A robot's upper arm is a tube of 99 mm outside diameter that stands on a round joint housing of 147.4 mm diameter. The step between them shows screw heads and catches dirt and fingers. It is to be covered after the tube is fixed, so the cover comes in two equal pieces, each put on from the side. This brief is for one piece.

- Datum: the housing's end face, square to the tube.
- The cover must not stand out beyond the housing.
- Twelve flush screw heads lie in the tube 16 mm above the datum.
- Threads M3 are available inside the tube wall, 6 mm above the datum and 84° to each side of the piece's middle, behind 3.4 mm holes.
- A hose bracket begins 65 mm above the datum.
- Load: a hand leaning on it. Splashes.
- Quantity: 1,200 pieces a year.

Two equal halves can share one mould, and PC-ABS takes a knock without denting. The outside starts flush with the housing, runs almost straight for 11 mm and then slopes in to a radius of 57 mm at 32 mm height, so most of the step becomes a cone. At its top a flat ledge still stands 7.5 mm out from the tube, and some dirt can lie there.

The half is a 3 mm shell, open toward the housing. Seven ribs, 1.3 mm thick at the open edge and 1.9 mm at the top, stand on the tube and carry a leaning hand. Two of them flank each screw, where tightening would otherwise bend the shell inward. All ribs taper along the tube, the direction in which the part leaves the mould.

The two M3 screw holes run across that direction. Drilling them in a jig avoids slides in the mould. They are countersunk 0.3 mm below the skin. The lower edge stays 0.4 mm off the housing, and each half stops at least 0.25 mm short of the middle, so the halves do not jam before they seat on the tube.

CAD program (build123d, mm):

```python
"""Lower collar half."""

import math
from build123d import *

CLEAR = {2: 2.4, 2.5: 2.9, 3: 3.4, 4: 4.5, 5: 5.5, 6: 6.6, 8: 9}
SUNK_HEAD = {2: (4.48, 1.3), 2.5: (5.6, 1.5), 3: (6.72, 2), 4: (8.96, 2.5), 5: (11.2, 3)}  # ISO 10642: head, key
SUNK = 0.3  # a countersunk head below a round skin
TUBE_D = 99
LOWER_COLLAR = ((73.7, 0), (73.2, 11), (57, 32))  # (radius, height)
COLLAR_WALL, COLLAR_SPLIT, COLLAR_GAP = 3, 0.5, 0.4
COLLAR_SCREW = (6, 6)  # degrees beside the split, height above the housing's end face
COLLAR_RIBS = ((-84, -2.5), (-84, 2.5), (-42, 0), (0, 0), (42, 0), (84, -2.5), (84, 2.5))  # angle and offset, a pair under each screw
UP = (Align.CENTER, Align.CENTER, Align.MIN)


def broken(points):
    """The corners of a half section; a third number chamfers that corner."""
    out = []
    for before, point, after in zip([points[-1], *points], points, [*points[1:], points[0]]):
        if len(point) == 2:
            out.append(point)
            continue
        for other in (before, after):
            share = point[2] / math.dist(point[:2], other[:2])
            out.append((point[0] + (other[0] - point[0]) * share, point[1] + (other[1] - point[1]) * share))
    return out


def half_section(points):
    """The sketch of a turned piece, from (radius, z) corners."""
    return Face(Wire.make_polygon([(r, 0, z) for r, z in broken(points)]))


def radial(radius, angle, z):
    """A place on a round skin, with its z pointing outward."""
    return Rot(0, 0, angle) * Pos(radius, 0, z) * Rot(0, 90, 0)


def countersunk(thread, depth):
    """Half section of a clearance hole for a countersunk head whose top is at z = 0."""
    head, hole = SUNK_HEAD[thread][0] / 2, CLEAR[thread] / 2
    return half_section([(0, 1.5), (head + 1.5, 1.5), (hole, hole - head), (hole, -depth), (0, -depth)])


def holes(section, places):
    """A hole of this half section at each place."""
    cutter = Solid.revolve(section, 360, Axis.Z)
    return [cutter.moved(place) for place in places]


def collar_screw_places(radius):
    return [radial(radius, side + way * (90 - COLLAR_SCREW[0]), COLLAR_SCREW[1]) for side in (0, 180) for way in (-1, 1)]


def collar_outside(rows):
    """A collar's half, before it is hollowed."""
    with BuildPart() as part:
        revolve(half_section([(0, 0), *rows, (0, rows[-1][1])]), Axis.Z)
        split(bisect_by=Plane((COLLAR_SPLIT / 2, 0, 0), z_dir=(1, 0, -0.01)))
        split(bisect_by=Plane.XY.offset(COLLAR_GAP))
    return part.part


def collar_room(rows):
    """Its hollow, between ribs that stand on the tube."""
    (r0, _), (r1, h1), (r2, h2) = rows
    w, bore = COLLAR_WALL, TUBE_D / 2 + 0.1
    with BuildPart() as room:
        revolve(half_section([(0, 0), (r0 - w, 0), (r1 - w, h1 - 0.8), (r2 - 1.3, h2 - w), (0, h2 - w)]), Axis.Z)
        for angle, aside in COLLAR_RIBS:
            with BuildSketch(Plane(Rot(0, 0, angle) * Pos(62, aside, 0))):
                Rectangle(30, 1.3)
            extrude(amount=h2, taper=-0.6, mode=Mode.SUBTRACT)
        Cone(bore + 0.3, bore, h2, align=UP)
    return room.part


def collar_screw_radius(rows):
    (r0, _), (r1, h1), _ = rows
    return round(r0 + (r1 - r0) * COLLAR_SCREW[1] / h1 - SUNK, 1)


rows = LOWER_COLLAR

outside, room = collar_outside(rows), collar_room(rows)
with BuildPart() as part:
    add(outside)
    add(room, mode=Mode.SUBTRACT)
    add(holes(countersunk(3, 4), collar_screw_places(collar_screw_radius(rows))[:2]), mode=Mode.SUBTRACT)

result = part.part
```
